Nylon planets in the middle stage of a gearhead each need an axle that stands out of a plastic carrier. 150,000 are wanted a year, as cheaply as they can be made.
- Carrier: glass-filled nylon, with a blind hole 2 mm across and 2.4 mm deep.
- Planet: 4 mm wide, bored 2.08 mm, running 0.1 mm off the carrier's face at about 390 rpm on the axle.
- A washer lies 4.2 mm from that face and must not be touched.
- Side load: 22 N at standstill and 8 N running, at mid-width of the planet.
- The axle must not turn or creep out of the carrier. Greased for life, up to 60 °C.

The axle is 6.4 mm long: 2.4 mm down to the floor of the hole and 4 mm standing out. Pressing to the floor sets the height without a gauge. The free end stops 0.1 mm inside the planet's far face and 0.2 mm short of the washer.

A 2 mm diameter is ample. With 22 N acting 2.1 mm from the carrier, bending is 32 x 22 x 2.1 / (π x 8) = 59 MPa.

The buried end carries a knurl, 2.08 mm over its crests, which bites into the nylon and stops the axle from turning. The running end stays smooth at 2 mm, with 0.08 mm of play in the planet. Both ends are chamfered.

Heading from wire and rolling the knurl wastes almost no metal and suits the number. 16MnCr5 is soft enough to form that way and is case-hardened afterwards for a wear-resistant surface.

The part in build123d (millimetres):

```python
"""Second axle."""

from collections import namedtuple
from build123d import *

EDGE_R = 0.2
Gear = namedtuple("Gear", "module pressure_angle teeth shift thinning tip_d")  # thinning comes off each tooth; a ring's shift counts outward
Stage = namedtuple("Stage", "sun planet ring orbit_r width carrier_t")
COARSE = (0.3, 25)
SUN = Gear(*COARSE, 12, 0, 0.025, 4.2)
RING = Gear(*COARSE, 57, 0.19, 0.05, 16.7)
SECOND = Stage(SUN, Gear(*COARSE, 22, 0.35, 0.025, 7.35), RING, orbit_r=5.2, width=4, carrier_t=3)
AXLE_D, AXLE_KNURL_D, AXLE_FLOOR = 2, 2.08, 0.6  # of the nylon planets; each is pressed to the floor of its hole


def half_section(*points):
    """A closed outline of (radius, height) points, to revolve about z."""
    with BuildSketch(Plane.XZ) as section:
        with BuildLine():
            Polyline(*points, close=True)
        make_face()
    return section.sketch


def axle_outline(stage, knurl_d=AXLE_KNURL_D):
    """Half section of a nylon planet's axle, whose knurled end, at z = 0, goes into the carrier."""
    # Rolling raises the crests out of the wire and adds no metal; the knurl is drawn as the cylinder over them
    r, knurl, c = AXLE_D / 2, knurl_d / 2, EDGE_R
    seat = stage.carrier_t - AXLE_FLOOR
    length = seat + stage.width
    return (0, 0), (r - c, 0), (knurl, c), (knurl, seat - c), (r, seat - c / 2), (r, length - c), (r - c, length), (0, length)


outline = axle_outline(SECOND)

with BuildPart() as pin:
    revolve(half_section(*outline), Axis.Z)

result = pin.part
```
